- Underside of a drone's tailplane, between two corner pieces.
- Datum: middle of the leading edge.
- Corner pieces start 521 mm to either side. Their section: chord 144 mm, 9 mm deep below the chord plane.
- An upper skin meets it on the chord plane.
- Two elevators, each 480 mm long with its middle 258 mm from the centre. Hinge line 99 mm aft; each needs 1.5 mm at the ends and 8 mm ahead of the hinge.
- A 3 mm strip closes the skins ahead of each elevator, its aft face 91 mm aft.
- Ribs on each side at 15, 281, 501 and 519.5 mm. The servos are reached from above, under covers with an open gap of about 1 mm all round.
- A carbon spar, 10 mm in diameter, runs through the ribs on the chord plane, 26 mm aft. A 3 mm strip on the chord plane, just behind the leading edge, is bonded to both skins.
- Air load up to 95 N on the whole tailplane, up or down.
- Sun and rain. 150 a year.

Both corner pieces have the same section, so the skin keeps it from end to end. That makes the forming tool a plain straight block. The sheet is ABS with a 1.0 mm wall, painted white. The ribs and the upper skin turn it into a closed box, which shares the 95 N with the carbon spar inside.

It is 1,041.6 mm long and stops 0.2 short of each corner piece, so the ribs meet the corners and the skin does not.

Two notches are routed after forming, each 483 mm long and open from 91 mm aft to the trailing edge. They leave a post 33 mm wide in the middle and about 21 mm at each end, which cover the ribs beside the hinges. Their corners have a radius of 1.6 mm, as a small cutter leaves them. There is no servo window, so the underside stays whole but for its drain holes.

Without a drain, rain that runs in round the servo covers could stand 4 mm deep before it reached the openings in the ribs, which is about a quarter of a litre, far behind the drone's centre of mass. So the skin has seven 8 mm holes, one for each bay between ribs, along its lowest line 48 mm aft: one in the middle, and one at 150, 390 and 510 mm to either side. Holes of 4 mm could keep all that water in, for surface tension can hold about 5 mm of still water over them. Over 8 mm it holds about 1 mm.

The model, in build123d:

```python
"""Tailplane lower skin. The middle of its leading edge is at (0, 898, 0), with y aft and z up."""

import math
from build123d import *

WING_Z = 307  # chord plane of the body and the wing roots
BOOM_X = 615
PANEL_X = 648
BOOM_Z, TAIL_Z = 271, 690
DIHEDRAL, FIN_LEAN = 3.7, 10
TRAILING_Y = 198
END_GAP = 0.2  # skins stop this short of the rib that carries a joint
PLY = 3  # ribs, frames and floors
BODY_WALL = 1.7
ROOT_BLEND = (230, 300)
BEVEL, BEVEL_LAND = 0.4, 0.2  # a trailing edge falls this much steeper than its skin, down to a land
AILERON, AILERON_MID, AILERON_Z = 600, 701.5, 1.3
TAIL_FRONT, TAIL_CHORD, TAIL_HALF, TAIL_WALL = 898, 144, 9, 1.0
DRAIN_D, DRAIN_AFT, DRAIN_XS = 8, 48, (-510, -390, -150, 0, 150, 390, 510)  # one for each bay between ribs, on the lowest line; surface tension could close a smaller hole
CORNER_R = 24
ELEVATOR, ELEVATOR_MID, ELEVATOR_LINK = 480, 258, 225
RUDDER, RUDDER_MID, RUDDER_LINK = 260, 252.5, 158
FLAP_CHORD = 45
FLAP_GAP = 1.5
FLAP_RIB = 12
COVE = 8
ROD = 52
LINK_BALL = 3
ARM_T = 2
SERVO, SERVO_AT = (36, 30, 10), (26, 7)  # its middle, from the link's plane and the output's axis
TRAY = (55, 42)
TRAY_X = 26.5
WING_HINGE_Y = TRAILING_Y - FLAP_CHORD
TAIL_HINGE_Y = TAIL_FRONT + TAIL_CHORD - FLAP_CHORD
CORNER_CUT = CORNER_R * math.tan(math.radians(90 - FIN_LEAN) / 2)
TAIL_END = BOOM_X - (TAIL_Z - BOOM_Z) * math.tan(math.radians(FIN_LEAN)) - CORNER_CUT
BOOM = Pos(BOOM_X, 0, BOOM_Z)
WING = Pos(PANEL_X, 0, WING_Z) * Rot(0, -DIHEDRAL, 0)
FIN = BOOM * Rot(0, -90 - FIN_LEAN, 0)
TAIL = Pos(0, 0, TAIL_Z)


def steps(start, end, count):
    return [start + (end - start) * k / count for k in range(count + 1)]


def tail_side(x):
    return TAIL_FRONT + TAIL_WALL, TAIL_FRONT + TAIL_CHORD - 2 * TAIL_WALL, TAIL_HALF - TAIL_WALL, 1 / 3


def skin_point(shape, x, t, out=0.0):
    """y and z in the section at x, from leading edge (t = 0) to trailing edge (t = 1), out from the shape along its normal."""
    def on(x, t):
        front, back, high, crest = shape(x)
        lean = 1.5 - 0.5 / crest
        stretch = (1 - lean) / (1 - lean * t * t)
        return front + (back - front) * t * t, 2.6 * high * t * math.sqrt(stretch) * (1 - t * t * stretch)

    (y, z), a, b, c, d = on(x, t), on(x, t - 0.001), on(x, t + 0.001), on(x - 0.5, t), on(x + 0.5, t)
    length = math.dist(a, b)
    ny, nz = (a[1] - b[1]) / length, (b[0] - a[0]) / length
    reach = out * math.hypot(1, (d[0] - c[0]) * ny + (d[1] - c[1]) * nz)
    return y + ny * reach, z + nz * reach


def skin_curve(shape, x, out, way=1, end=1.0):
    points = [skin_point(shape, x, end * s * (1.7 - 0.7 * s), out) for s in steps(0, 1, 14)]
    return Edge.make_spline([Vector(x, y, way * z) for y, z in points], parameters=steps(0, 1, 14))


def bevel_slope(shape, x):
    (y0, z0), (y1, z1) = skin_point(shape, x, 0.999), skin_point(shape, x, 1)
    return (z0 - z1) / (y1 - y0) + BEVEL


def outer_edges(shape, x, wall, way=1):
    """The outside of a half section, and the bevel at its trailing edge."""
    curve, slope, sweep = skin_curve(shape, x, wall, way), bevel_slope(shape, x), shape(x + 0.5)[1] - shape(x - 0.5)[1]
    back = shape(x)[1] + (min(wall, BODY_WALL) * math.hypot(1, slope, slope * sweep) - BEVEL_LAND) / slope
    return [curve, Edge.make_line(curve @ 1, (x, back, way * BEVEL_LAND))]


def skin(shape, stations, wall, way=1, thicker=0):
    """A half shell with its rim on z = 0, above (way 1) or below it."""
    sections = []
    for x in stations:
        outboard = min(1, max(0, (abs(x) - ROOT_BLEND[0]) / (ROOT_BLEND[1] - ROOT_BLEND[0])))
        (outside, bevel), inside = outer_edges(shape, x, wall + thicker * outboard, way), skin_curve(shape, x, 0, way)
        foot = Vector(x, (bevel @ 1).Y, 0)
        sections.append(Wire([outside, bevel, Edge.make_line(bevel @ 1, foot), Edge.make_line(foot, inside @ 1), inside, Edge.make_line(inside @ 0, outside @ 0)]))
    return Solid.make_loft(sections)


MIDDLE_RIB_X = PLY / 2 + FLAP_GAP + FLAP_RIB / 2  # a rib on each side of the middle hinge
SURFACES = [  # middle, length, the link's place along it, and how far the servo is lifted and leans to lie flush
    (WING * Pos(AILERON_MID, WING_HINGE_Y, AILERON_Z) * Rot(0, 180, 0), AILERON, MIDDLE_RIB_X - LINK_BALL - ARM_T / 2, 5.1, -3.8),
    (TAIL * Pos(ELEVATOR_MID, TAIL_HINGE_Y, 0), ELEVATOR, ELEVATOR_LINK - ELEVATOR_MID, 3, -0.7),
    (FIN * Pos(RUDDER_MID, TAIL_HINGE_Y, 0), RUDDER, RUDDER_LINK - RUDDER_MID, 3, -0.7),
]


def link_place(index):
    place, _, link, _, _ = SURFACES[index]
    return place * Pos(link, 0, 0)


def servo_axis(index):
    lift = SURFACES[index][3]
    return link_place(index) * Pos(0, -math.sqrt(ROD**2 - lift**2), lift)


def tray_place(index):
    return servo_axis(index) * Rot(SURFACES[index][4], 0, 0) * Pos(TRAY_X, SERVO_AT[1], 0)


def surface_cuts(frame, indices, servo, span=False):
    """The notches for control surfaces in a skin drawn in this frame, and the servo windows on the linkage's side."""
    with BuildSketch() as windows:
        for index in indices:
            place, length = SURFACES[index][:2]
            hinge, tray = (frame.inverse() * place).position, (frame.inverse() * tray_place(index) * Pos(0, 0, SERVO[2] / 2)).position
            for s in (1, -1) if span else (1,):
                with Locations((s * hinge.X, hinge.Y - COVE)):
                    RectangleRounded(length + 2 * FLAP_GAP, 70, 1.6, align=(Align.CENTER, Align.MIN))
                if servo:
                    with Locations((s * tray.X, tray.Y)):
                        RectangleRounded(TRAY[0] + 1.6, TRAY[1] + 2, 2)
    return windows.sketch


TAIL_STATIONS = steps(END_GAP - TAIL_END, TAIL_END - END_GAP, 1)
shell = skin(tail_side, TAIL_STATIONS, TAIL_WALL, -1)
windows = surface_cuts(TAIL, [1], False, True)
holes = [(Pos(x, TAIL_FRONT + DRAIN_AFT, -TAIL_HALF), DRAIN_D, 8) for x in DRAIN_XS]

with BuildPart() as part:
    add(shell)
    if windows:
        extrude(windows, amount=200, both=True, mode=Mode.SUBTRACT)
    if holes:
        add([Solid.make_cylinder(d / 2, length, Plane(place * Pos(0, 0, -length / 2))) for place, d, length in holes], mode=Mode.SUBTRACT)

result = part.part
```
